This upper hull of a 1:87 bulldozer model (20,000 a year) shows hood, fenders and tank, must be heavy, and takes a 30 N push from above; positions are x forward, y left, z up in mm from the table under the rear idlers. It stands in 4.7 mm chassis cups, 1 mm deep, at x 18 and 43, z 22.5, screwed from below with 2.2 mm tapping screws whose tips reach z 27.6, over belts reaching z 26.2. Pressed 1.2 mm pins carry lift cylinders at (52,±10.85,32.1) and a ladder at (25.7,21.1,31.5), tilted 22° up and swinging 90°; glued 1.1 to 1.6 mm pegs enter the deck at (5.5,±11), (13,0), (13.4,±10.5), the hood at (43.4,±6.1), (50,0), rear shelves at (−1.3,±15.2), both hood sides at x 51.2 and 54, z 26, and, for rails, the right flank at x 22.3, 25.7, 29.1, z 27.7 and x 18.1, 20.4, z 33.4, and the left walkway's front at y 8.4, 11.8, 15.2, z 27.7.

Weight and a 30 N push call for metal, and this much shape at 20,000 a year calls for zinc die casting. Hood, fenders, tank and walkways are one piece, painted yellow. It is open below, so the casting is cored to a roof 1.3 mm thick and the die opens up and down. Side slides form doors, hinges and latches.

Two posts hang from the roof to z 22.5. They taper from 4.9 mm to about 4.5 mm, so they drop into the 4.7 mm cups. Each has a 2 mm pilot, 6 mm deep with a lead-in, for a thread-forming screw.

The skirts rise to z 27.8 over the sprockets, 1.6 mm above the belts. Pin holes are drilled to 1.15 mm for a press fit. Peg holes are 0.1 to 0.2 mm wider than their pegs, for glue. The ladder's bearing has a recess 7.2 mm long, whose ends stop the swing. Some deep faces stay without draft, and need a polished die.

The part in FreeCAD (millimetres):

```python
"""Body."""

import FreeCAD as App
import Part
from FreeCAD import Vector
from math import cos, radians, sin, tan

DRAFT, SLIM_DRAFT, WALL = 1, 0.7, 1.3
SHOULDER_L = 2.3
TIGHT = 1.15
PEG, BIG_PEG, PLAY = 1.1, 1.6, 0.2  # glued pegs, and the play in their holes
SOCKET, BIG_SOCKET = PEG + PLAY, BIG_PEG + PLAY
HULL_Y = 9.4
TAIL_Y = 7.7
NOSE_X = 56.7
JOINT_Z = 22.5
REAR_X, TANK_X, HOOD_X, WALK_X, FENDER_Y = 2.5, 21.5, 28.6, 30.3, 19
FLOOR_Z = 27.8
WALK_Z = 29.1
DECK_Z = 36.3
HOOD_Z, HOOD_SLOPE, DOOR_X = 36.8, 4.5, 39
SCREWS_X = (18, 43)
PILOT_D = 2
STACK = (43.4, 6.1)
BOTTLE = (-1.3, 15.2)
ARCH_X = 13.4
ARCH_Y = 11.5
RAIL_X, RAIL_POSTS, FRONT_RAIL_Y, SKIRT_T = 22.3, (0, 3.4, 6.8), 8.4, 1.7
RAIL_PEG, RAIL_PEG_Z = 1.4, 27.7  # the fender rails' pegs go through the skirt
GRAB_X, GRAB_Z, STEP_PEGS, STEP_Y = (18.1, 20.4), 33.4, [(51.2, 26), (54, 26)], 15.9
PLATFORM_PEGS, SEAT_PEG = [(5.5, -11), (5.5, 11)], (13, 0)
LADDER = (25.7, 21.1, 31.5)
LADDER_TILT = 22
LADDER_STOP = 3.6
TRUNNION = (52, 32.1)
LIFT_Y = 12
SIDES = (-1, 1)


def swung(point, angle, about=(0, 0)):
    """A point (x, z) turned about another; a positive angle lifts what lies ahead."""
    x, z, a = point[0] - about[0], point[1] - about[1], radians(angle)
    return about[0] + x * cos(a) - z * sin(a), about[1] + x * sin(a) + z * cos(a)


def hood_z(x):
    return HOOD_Z - (x - HOOD_X) * tan(radians(HOOD_SLOPE))


def at(point, y):
    return point[0], y, point[1]


LADDER_AXIS = (0, cos(radians(LADDER_TILT)), sin(radians(LADDER_TILT)))


def rect(u0, u1, v0, v1, r=0):
    return [(u0, v0, r), (u1, v0, r), (u1, v1, r), (u0, v1, r)]


def both(half, flip=1):
    """A symmetric outline from one half; flip is the coordinate that changes its sign."""
    return half + [tuple(-c if k == flip else c for k, c in enumerate(p)) for p in reversed(half)]


def spot(axis, u, v, w):
    """The point (u, v) of a plane across X, Y or Z that lies at w on that axis."""
    return {"X": Vector(w, u, v), "Y": Vector(u, w, v), "Z": Vector(u, v, w)}[axis]


def outline(axis, corners, w, inset=0):
    """A wire from a list of corners (u, v) and (u, v, radius), moved inward by the inset."""
    points = [Vector(c[0], c[1], 0) for c in corners]
    following = points[1:] + points[:1]
    area = sum(p.cross(q).z for p, q in zip(points, following))
    spans = []
    for k, p in enumerate(points):
        back = (points[k - 1] - p).normalize()
        ahead = (following[k] - p).normalize()
        middle = (back + ahead).normalize()
        half = back.getAngle(ahead) / 2
        bend = 1 if ahead.cross(back).z * area > 0 else -1  # -1 in an inner corner
        tip = p + middle * (bend * inset / sin(half))
        span = [tip]
        if any(corners[k][2:]):
            r = corners[k][2] - bend * inset
            reach = r / tan(half)
            span = [tip + back * reach, tip + middle * (r / sin(half) - r), tip + ahead * reach]
        spans.append([spot(axis, q.x, q.y, w) for q in span])
    edges = []
    for span, after in zip(spans, spans[1:] + spans[:1]):
        if len(span) == 3:
            edges.append(Part.Arc(*span).toShape())
        edges.append(Part.LineSegment(span[-1], after[0]).toShape())
    return Part.Wire(edges)


def pad(axis, shape, start, end, lean=0):
    """Extrudes a circle (u, v, diameter) or a list of corners in (y, z), (x, z) or (x, y)
    along X, Y or Z; lean is the draft toward the end."""
    way = spot(axis, 0, 0, end - start)
    inset = way.Length * tan(radians(lean))
    if isinstance(shape, tuple):
        u, v, d = shape
        base = spot(axis, u, v, start)
        if lean:
            return Part.makeCone(d / 2, d / 2 - inset, way.Length, base, way)
        return Part.makeCylinder(d / 2, way.Length, base, way)
    if lean:
        return Part.makeLoft([outline(axis, shape, start), outline(axis, shape, end, inset)], True, True)
    return Part.Face(outline(axis, shape, start)).extrude(way)


def turned(profile):
    """Revolves an outline in (x, z) about Z."""
    return Part.Face(outline("Y", profile, 0)).revolve(Vector(0, 0, 0), Vector(0, 0, 1), 360)


def drill(part, holes):
    """Drilled holes (mouth, direction, diameter, depth), each with its drill's point."""
    for mouth, way, d, depth in holes:
        hole = turned([(0, -0.3), (d / 2, -0.3), (d / 2, depth), (0, depth + 0.3 * d)])
        hole.Placement = App.Placement(Vector(*mouth), App.Rotation(Vector(0, 0, 1), Vector(*way)))
        part = part.cut(hole)
    return part


def pair(point, y, d, depth, sides=SIDES):
    """A hole from each side, inward."""
    return [(at(point, s * y), (0, -s, 0), d, depth) for s in sides]


def hexagon(u, v, d, angle=0):
    """Corners of a hexagon that is d across them."""
    return [swung((u + d / 2, v), angle + 60 * k, (u, v)) for k in range(6)]


TRUNNION_Y = LIFT_Y - SHOULDER_L / 2
BODY_HOLES = [*pair(TRUNNION, TRUNNION_Y, TIGHT, 3.2), (LADDER, tuple(-c for c in LADDER_AXIS), TIGHT, 2.8),
              *[((RAIL_X + u, -FENDER_Y, RAIL_PEG_Z), (0, 1, 0), RAIL_PEG + PLAY / 2, SKIRT_T + 0.1) for u in RAIL_POSTS],
              *[((WALK_X, FRONT_RAIL_Y + u, RAIL_PEG_Z), (-1, 0, 0), RAIL_PEG + PLAY / 2, SKIRT_T + 0.1) for u in RAIL_POSTS[1:]],
              *[((x, 0.7 - FENDER_Y, GRAB_Z), (0, 1, 0), SOCKET, 2) for x in GRAB_X]]


def rail_notch():
    """The cast seat of the front rail's inner peg, where the hood is in a drill's way"""
    r = RAIL_PEG / 2 + PLAY / 4
    return pad("X", rect(FRONT_RAIL_Y - r, FRONT_RAIL_Y + r, RAIL_PEG_Z - r, 30), WALK_X, WALK_X - SKIRT_T)


def under_hood(drop=0):
    """The side outline of all that lies so far under the hood's top."""
    return [(20, 0), (60, 0), (60, hood_z(60) - drop), (20, hood_z(20) - drop)]


def body_room():
    hood = (
        pad("Z", both([(WALK_X + 0.2, 5), (DOOR_X + 0.2, HULL_Y - WALL), (NOSE_X - 1.6, HULL_Y - WALL, 0.6)]), JOINT_Z, 40, DRAFT)
        .common(pad("Y", under_hood(WALL), -10, 10))
    )
    room = pad("Z", both([(8.3, 5.8, 0.5), (REAR_X + WALL, 5.8, 0.6), (REAR_X + WALL, 17, 0.6), (TANK_X - WALL, 17, 0.6)]),
               FLOOR_Z, DECK_Z - WALL, DRAFT)
    ceiling = max(room.Faces, key=lambda face: face.CenterOfMass.z)
    room = (
        room.makeFillet(0.4, ceiling.Edges)
        .common(pad("X", both([(17.5, 20), (17.5, 33.2), (14.6, DECK_Z - 1)], 0), 0, 30))
    )
    return room.fuse(hood)


lx, ly, lz = LADDER
facet = Vector(DOOR_X, HULL_Y - 0.13, 30)
facet_x = Vector(DOOR_X - HOOD_X, HULL_Y - 6, 0).normalize()
facet_y = Vector(6 - HULL_Y, DOOR_X - HOOD_X, 0.19).normalize().cross(facet_x)


def slope(dz, depth=0):
    return ly - depth - dz * tan(radians(LADDER_TILT)), lz + dz


bearing = (  # of the ladder; the ends of its recess are the two stops
    pad("X", [(17.8, lz - 3), slope(-3), slope(3), (17.9, lz + 3)], lx - 5, lx + 5)
    .common(pad("Z", rect(lx - 4.55, lx + 4.55, 17, 24), lz - 3, lz + 4, DRAFT))
    .cut(pad("X", [slope(1.25, 1.2), slope(1.25, -1), slope(4, -1), slope(4, 1.2)], lx - LADDER_STOP, lx + LADDER_STOP))
)
notch = (  # in the tank's back
    pad("Z", rect(0, 8, -2, 4.5), DECK_Z + 0.1, FLOOR_Z, DRAFT)
    .common(pad("Y", [(REAR_X - 0.1, WALK_Z), (7, DECK_Z + 0.1), (REAR_X - 0.1, DECK_Z + 0.1)], -3, 5))
)
screen_corners = [facet + facet_x * u + facet_y * v + Vector(0, -0.2, 0)
                  for u, v in [(-0.6, -4.8), (-8.4, -4.2), (-8.4, -0.3), (-0.6, 5)]]
screen = Part.Face(Part.makePolygon(screen_corners + screen_corners[:1])).extrude(Vector(0, 0.4, 0))

# the left half: hood and radiator guard
body = (
    pad("Z", both([(HOOD_X, 6), (DOOR_X, HULL_Y), (NOSE_X, HULL_Y, 1.2)]), JOINT_Z, 40, DRAFT)
    .common(pad("Y", under_hood(), 0, 10))
    .cut(screen)
    .fuse(pad("Z", rect(HOOD_X, DOOR_X + 0.5, 0, HULL_Y), JOINT_Z, JOINT_Z + 1.1))
    .fuse(pad("Y", rect(DOOR_X + 0.4, 46, JOINT_Z + 0.4, 34.9, 0.3), HULL_Y - 0.5, HULL_Y + 0.1))  # engine door
)
for x0, z in ((40.2, 33), (41.6, 28)):
    body = body.fuse(pad("Y", rect(x0, 45.6, z - 0.45, z + 0.45, 0.4), HULL_Y, HULL_Y + 0.9))
body = (
    body
    .fuse(pad("Y", rect(39.9, 41.7, 23.7, 25.1), HULL_Y, HULL_Y + 0.4))  # latch
    .cut(pad("Y", rect(40.4, 41.2, 24.1, 24.7), HULL_Y + 0.2, HULL_Y + 0.4))
    .fuse(pad("Y", rect(40.2, 41.6, 33.9, 34.6), HULL_Y, HULL_Y + 0.3))  # hinge
    .fuse(pad("Y", (*TRUNNION, 3), HULL_Y - 0.5, TRUNNION_Y))
    .fuse(pad("Y", rect(50.6, 55.4, 24.2, 25.2, 0.3), HULL_Y - 0.5, STEP_Y - 0.2, DRAFT))  # bracket of the service step
)
for y in (1.2, 3.6, 6):  # grille bars
    body = body.fuse(pad("Z", rect(NOSE_X - 0.8, NOSE_X + 0.4, y - 0.6, y + 0.6), JOINT_Z, 33.5, DRAFT))
body = body.removeSplitter()

# fender, tank and walkway
body = (
    body
    .fuse(pad("Z", rect(REAR_X, TANK_X, -2, FENDER_Y), WALK_Z, DECK_Z, DRAFT))
    .cut(pad("X", [(15.6, DECK_Z + 0.1), (FENDER_Y + 0.1, 34.2), (20, 40)], 0, 25))
    .cut(notch)
    .fuse(pad("Z", [(-1.3, 0), (-1.3, TAIL_Y - 0.2), (1.9, TAIL_Y - 0.2), (1.9, 12.3), (-3.6, 12.3, 0.5), (-3.6, 17.4, 0.5),
                    (REAR_X, 17.4), (REAR_X, FENDER_Y), (WALK_X, FENDER_Y), (WALK_X, 0)], FLOOR_Z, WALK_Z))
    .fuse(pad("Y", [(REAR_X, 25.7), (7.7, FLOOR_Z), (17.3, FLOOR_Z), (23.1, 25.6), (WALK_X, 25.6), (WALK_X, 28), (REAR_X, 28)],
              FENDER_Y - SKIRT_T, FENDER_Y))
    .fuse(pad("X", [(0, JOINT_Z), (HULL_Y, JOINT_Z), (HULL_Y, 25.6), (FENDER_Y, 25.6), (FENDER_Y, 28), (0, 28)], HOOD_X, WALK_X))
    .cut(pad("Y", [(HOOD_X, FLOOR_Z), (HOOD_X + 0.3, JOINT_Z), (HOOD_X - 1, JOINT_Z)], 0, FENDER_Y - SKIRT_T))
    .fuse(pad("Z", rect(-3, REAR_X, 12.9, 16.8), FLOOR_Z, 26.8, 5))
)
for x, y in (STACK, BOTTLE, (ARCH_X, ARCH_Y - 1)):  # sockets
    body = body.cut(pad("Z", (x, y, BIG_SOCKET), 26 if x < 0 else 33, 40))
for peg in STEP_PEGS:
    body = body.cut(pad("Y", (*peg, SOCKET), 7, HULL_Y + 0.1))
body = body.common(pad("Y", rect(-10, 70, 0, 50), 0, 30)).removeSplitter()
body = body.fuse(body.mirror(Vector(0, 0, 0), Vector(0, 1, 0))).removeSplitter()

# right: oil tank with its filler cap
body = (
    body
    .cut(pad("Z", rect(15, 22, 0.8 - FENDER_Y, -20), 37, WALK_Z, DRAFT))
    .cut(pad("Z", rect(14.8, 15.2, -15, -20), DECK_Z - 0.3, 37))
    .fuse(turned([(0, 0), (1.3, 0), (1.2, 0.7), (0.6, 0.8), (0.55, 1.6, 0.4), (0, 1.6)])
          .translated(Vector(19.2, -14.3, DECK_Z - 0.1)))
)
for x, y in hexagon(19.2, -14.3, 1.9):
    body = body.fuse(pad("Z", (x, y, 0.45), DECK_Z + 0.5, DECK_Z + 0.9))
body = body.fuse(pad("Y", rect(WALK_X - 0.3, WALK_X + 1.7, FLOOR_Z - 0.2, WALK_Z), -6, -FENDER_Y, SLIM_DRAFT))  # nose of the walkway

# left: guard plate and bearing of the ladder
body = (
    body
    .fuse(pad("Z", rect(-4.2, REAR_X + 0.5, FENDER_Y - 1.1, FENDER_Y), FLOOR_Z, 35.9, DRAFT))
    .fuse(bearing)
    .removeSplitter()
    .cut(rail_notch())
    .cut(body_room())
)
for x, y in (*PLATFORM_PEGS, SEAT_PEG, (50, 0)):
    body = body.cut(pad("Z", (x, y, SOCKET), 32, 40))
for x, top in zip(SCREWS_X, (DECK_Z, hood_z(SCREWS_X[1]))):  # screw posts
    body = (
        body
        .fuse(pad("Z", (x, 0, 4.9), top - 0.8, JOINT_Z, DRAFT))
        .cut(pad("Z", (x, 0, PILOT_D), JOINT_Z, JOINT_Z + 6, 0.5))
        .cut(pad("Z", (x, 0, PILOT_D + 0.4), JOINT_Z, JOINT_Z + 0.4, 30))
    )
body = body.fuse(pad("Z", rect(SCREWS_X[0] + 1.3, TANK_X - 0.5, -1.9, 1.9), DECK_Z - 0.8, FLOOR_Z, DRAFT)).removeSplitter()
body = drill(body, BODY_HOLES)

result = body.removeSplitter()
Part.show(result)
```
